This plate pushes a 3.8 kg CubeSat out of its deployer. Datum: the bore's axis and the satellite's rear rail ends.

- Bore: 100.5 mm square between guides.
- Rail ends: 8.5 mm squares in the corners of a 100 mm square. Switch pins in three of them, 44.35 mm from the axis both ways, must be pressed flush. Between the rails, fittings come within 0.2 mm of the datum.
- Behind the plate: a coil spring 87.5 mm across, 2.5 mm wire, 20 N; and four guide runners, 15 mm square with a 1 mm chamfer along the edge nearest the axis, outer faces 50.05 mm from the axis. Each has an M3 thread in its front end, 38.5 mm from the axis both ways.
- Grooves in roof and floor, 16 mm wide and 62.5 mm deep from the axis, end at the mouth in a face flat over 9 mm. The plate must stop there from 1.35 m/s, with 0.3 kg moving.
- During loading, two M3 screws from behind, 54 mm above and below the axis, hold it back.

Launch presses the rails back with 560 N. Three a year.

The plate has to carry the rails' load straight to the runners, seat the spring and stop itself. I mill it from 6061.

Four feet, 7.4 mm square and 3 mm high, touch only the rail ends and cover the switch pins; the rest stands clear of the satellite's fittings. Each takes 560 / 4 = 140 N, with a runner directly behind it, so launch hardly bends the plate. The runners sit in rebates 2 mm deep, each with a countersunk M3 screw from the front. Each rebate's inner corner has a 1 mm radius, cut with a 2 mm cutter: a radius of 1.6 mm would foul the runner's chamfer by 0.04 mm.

The plate is 8 mm thick and 99.6 mm square. That leaves 0.45 mm a side, so the runners guide it. An 88.5 mm seat, 6 mm deep, centres the spring on a 2 mm floor, and a 64 mm opening saves mass.

Two tabs, 8 mm wide, reach 61.5 mm from the axis, 1 mm short of the groove's floor. They land within the flat groove ends, and 3.5 mm radii ease their roots. The M3 threads for loading are in these tabs.

The part in FreeCAD (millimetres):

```python
"""Pusher plate."""

import math
import FreeCAD as App
import Part
from FreeCAD import Vector


def about(size, middle=0):
    return middle - size / 2, middle + size / 2


def grid(du, dv, middle=(0, 0)):
    return [(u, v) for u in about(du, middle[0]) for v in about(dv, middle[1])]


CLEAR = {1.6: 1.8, 2: 2.4, 2.5: 2.9, 3: 3.4, 4: 4.5}  # clearance holes, by thread
BORE = 100.5  # CubeSat Design Specification: guides for 100 mm rails
PUSHER_FOOT, PUSHER_T, PUSHER_W, PUSHER_TAB = 3, 8, 99.6, (8, 61.5)
RUNNER = 15
RUNNER_PLAY = 0.2
REBATE = 2
RUNNER_SCREW = 38.5
HOLD_BACKS = [(0, z) for z in about(108)]  # two M3 x 100 screws hold the cocked pusher to the rear plate until the doors are latched, and are then taken out
SEAT_D, SEAT_DEPTH = 88.5, 6
SINK = 2.24  # ISO 10642: the head's diameter over the thread's


def slab(a, b, u, v, r, spots):
    """A rectangle over the ranges u and v, with corners of radius r, at each spot, extruded from a to b."""
    corners = [(u[0], v[0]), (u[1], v[0]), (u[1], v[1]), (u[0], v[1])]
    return [prism(a, b, [(p + y, q + z, r) for y, z in corners]) for p, q in spots]


def prism(a, b, corners):
    """An outline of square corners (u, v, radius), extruded along X from a to b."""
    points = [Vector(a, u, v) for u, v, _ in corners]
    arcs = []
    for i, (_, _, radius) in enumerate(corners):
        point = points[i]
        before = (points[i - 1] - point).normalize() * radius
        after = (points[(i + 1) % len(points)] - point).normalize() * radius
        middle = point + (before + after) * (1 - math.sqrt(0.5))
        arcs.append((point + before, middle, point + after))
    edges = []
    for i, arc in enumerate(arcs):
        edges.append(Part.Arc(*arc).toShape())
        edges.append(Part.LineSegment(arc[2], arcs[(i + 1) % len(arcs)][0]).toShape())
    return Part.Face(Part.Wire(edges)).extrude(Vector(b - a, 0, 0))


def holes(a, b, d, spots=((0, 0),), sink=0):
    """Holes from the face at a to b; sink is the diameter of a 90 degree countersink or lead-in."""
    down = Vector(b - a, 0, 0)
    tools = []
    for u, v in spots:
        mouth = Vector(a, u, v)
        tools.append(Part.makeCylinder(d / 2, abs(b - a), mouth, down))
        if sink:
            tools.append(Part.makeCone(sink / 2, d / 2, (sink - d) / 2, mouth, down))
    return tools


def sunk_holes(a, b, thread, spots):
    return holes(a, b, CLEAR[thread], spots, SINK * thread)


def make_pusher_plate():
    """Four feet push the rails, and two tabs stop it at the mouth"""
    back, corner = PUSHER_FOOT + PUSHER_T, BORE / 2 - RUNNER_PLAY - RUNNER
    w, (tab, reach) = PUSHER_W / 2, PUSHER_TAB
    half = [(w, w, 1), (tab / 2, w, 3.5), (tab / 2, reach, 1), (-tab / 2, reach, 1), (-tab / 2, w, 3.5), (-w, w, 1)]
    plate = prism(PUSHER_FOOT, back, half + [(-u, -v, r) for u, v, r in half])
    feet = slab(0, PUSHER_FOOT, about(7.4), about(7.4), 1, grid(PUSHER_W - 7.4, PUSHER_W - 7.4))
    plate = plate.multiFuse(feet).removeSplitter()

    cuts = holes(back, back - SEAT_DEPTH, SEAT_D)
    cuts += holes(PUSHER_FOOT, back, 64)
    cuts += slab(back, back - REBATE, about(20.1), about(20.1), 1, grid(2 * corner + 20, 2 * corner + 20))  # this radius clears the runners' chamfers
    cuts += sunk_holes(PUSHER_FOOT, back, 3, grid(2 * RUNNER_SCREW, 2 * RUNNER_SCREW))
    cuts += holes(back, PUSHER_FOOT, 3, HOLD_BACKS)
    for tool in cuts:
        plate = plate.cut(tool)
    return plate.removeSplitter()


result = make_pusher_plate()
Part.show(result)
```
